When our robot docks, two sprung ABS blades press on its charging strips. Each blade needs a metal contact over its tip that carries 4 A. We need 6,000 a year.

Measure back from the blade's tip face, which is 74 mm long and 11 mm wide. The blade lengthens to 74.7 mm at its flange. The flange lies 33 to 35.5 mm back and has two slots through it, each 8 × 1 mm, centred 77 mm apart on the blade's long axis.

The blade slides 8 mm through a window in a fixed housing, 78.8 × 12.3 mm. A 2.5 mm lead is joined behind the flange.

The strip it meets is 96 mm long and 12 mm high, and the push is about 2 N. Docking repeats several times a day, in kitchen air. The contact must go on without tools and stay on when the robot pulls away.

A U-shaped band over the tip gives a long contact face and brings the current back to the lead in the same piece. It is laser cut from 1 mm half-hard brass, bent twice and nickel plated, so that 2 N still makes contact after months of kitchen air. At 8 × 1 mm, 4 A is only 0.5 A/mm².

The slots fix the band's width at 8 mm, which leaves 2 mm above and below on the 12 mm strip for an uneven floor. The band is 78 mm long outside and clears the window by 0.4 mm at each end. Inside it is 76 mm, 1 mm longer than the tip at each end, which makes room for the 1 mm bend radius.

The legs are 44 mm long and pass through the flange. Barbs widen them to 8.8 mm just behind it, to snap through the 8 mm slots and hold. On a plain leg they couldn't be pushed in by hand: the brass doesn't give edgewise, so the slots would have to stretch by 10%, and ABS yields at 2 to 3%. So each leg is slit up its middle, 1.5 mm wide and 36 mm long from its end, into halves 3.25 mm wide that spring over 28 mm. Each half springs in by 0.4 mm at 1.5 × 110,000 × 3.25 × 0.4 / 28² = about 270 MPa, below the brass's yield of about 360 MPa. It pushes back with about 17 N. With friction of 0.3 and the barbs' slope of 0.08, the band goes on with 4 × 17 × 0.38 = about 26 N. Pinch the end of each leg to start it in its slot.

The barbs' shoulders stand 35.8 mm behind the tip, 0.3 mm clear of the flange: with no play there, a leg bent 0.2 mm short would leave them stuck in it. The leg fills the slot's 1 mm, so the blade's designer is asked to widen both slots to 1.2 mm, about the same centres. The model doesn't show the slots. About 7.5 mm of leg stands out behind for the lead. The lead is joined to one half only, so that both stay free to spring; that half carries the 4 A at 1.2 A/mm².

CAD program (CadQuery, mm):

```python
"""Dock contact. A brass band over a blade's tip; its legs pass through the blade's flange.

The blade's tip face is at Z = 136.5, and back from it is toward -Z. The blade's long axis runs along Y.
"""

import cadquery as cq

SIDES = (-1, 1)
BOSS_Z = 106
BLADE_Z = 136.5
BLADE_L = 78

BOSS_WALL = 2.5
BLADE_FLANGE_Z = BOSS_Z - 2 * BOSS_WALL
BAND_Z = BLADE_FLANGE_Z - 7.5
BARB_Z = BLADE_FLANGE_Z - 0.3  # the barbs' shoulders, just clear of the flange
SLIT_W, SLIT_L = 1.5, 36  # each leg's halves spring in, so that the barbs pass the flange's slots

half = (BLADE_L - 1) / 2

# a bent sheet, 1 thick; the inside radius is one thickness
inside = (
    cq.Workplane("XY", origin=(0, 0, BAND_Z))
    .box(8, BLADE_L - 2, BLADE_Z - BAND_Z, centered=(True, True, False))
    .edges("|X and >Z")
    .fillet(1)
)
band = (
    cq.Workplane("XY", origin=(0, 0, BAND_Z))
    .box(8, BLADE_L, BLADE_Z + 1 - BAND_Z, centered=(True, True, False))
    .edges("|X and >Z")
    .fillet(2)
    .cut(inside)
)

for s in SIDES:
    barbs = (
        cq.Workplane("XZ", origin=(0, s * half, 0))
        .polyline([(-4, BAND_Z + 2), (4, BAND_Z + 2), (4.4, BARB_Z), (-4.4, BARB_Z)])
        .close()
        .extrude(0.5, both=True)
    )
    band = band.union(barbs)

# slits both legs, with a round end
slit = (
    cq.Workplane("XZ", origin=(0, 0, BAND_Z))
    .slot2D(2 * SLIT_L, SLIT_W, 90)
    .extrude(BLADE_L, both=True)
)

result = band.cut(slit)
```
